The 4 mm steel deck of a robot's head rests on two lengthwise ribs, but the heavy shredder casing stands on it well outside them, and this part carries that load back to a rib. From the head's centreline, the rib's outer face is at 119 mm, the casing's upright supports press on the deck between 190 and 250 mm, and the deck starts to bend down into its skirt at 326 mm; on the rib's other side, at the same station, stands an 8 mm cross plate that reaches 76 mm below the deck's underside. Each part takes up to 2 kN with jolts, in wet and dirt, and 40 are needed a year.

This is a short cantilever, so a plate on edge under the deck is the lightest answer: one laser-cut profile, welded to rib and deck.

At the rib it is 76 mm deep, like the cross plate behind it, and also 8 mm thick. The push in its lower edge then passes straight through the rib instead of bending the rib's web. The load acts at most 131 mm out: 2 kN × 131 mm = 262 N m. On 8 × 76² / 6 = 7,700 mm³ that is 34 MPa. Stress therefore doesn't govern; what matters is that the thin deck doesn't sag under the casing.

The moment falls toward the outer end, so the depth tapers to 22 mm there. The plate stops at 326 mm, where the deck's bend begins, so it needs no cut-out to follow the curve.

The part in OpenSCAD (millimetres):

```openscad
// Outrigger. Carries the casing's supports and the skirt from a rib.
//
// Drawn lying flat: x runs outward from the head's centreline, y up from the
// deck's top face, and z through the plate's thickness.

$fn = 96;

DECK_HALF = 335;
DECK_T = 4;
DECK_BEND = 5;
RIB_IN = 111;
RIB_T = 8;
CROSS_RIB_Z = -80;

root = RIB_IN + RIB_T;
tip = DECK_HALF - DECK_T - DECK_BEND;
tip_z = -26;  // the lower corner at the tip
tip_r = 8;

module outline() {
    slope = atan2(tip_z - CROSS_RIB_Z, tip - root);
    turn = 90 - slope;  // from the sloping edge to the upright one
    centre = [tip - tip_r, tip_z + tip_r * tan(turn / 2)];
    steps = ceil($fn / 4);

    polygon(concat(
        [[root, CROSS_RIB_Z]],
        [for (i = [0 : steps])
            let (a = -turn * (1 - i / steps))
            centre + tip_r * [cos(a), sin(a)]],
        [[tip, -DECK_T], [root, -DECK_T]]
    ));
}

linear_extrude(height = RIB_T)
    outline();
```
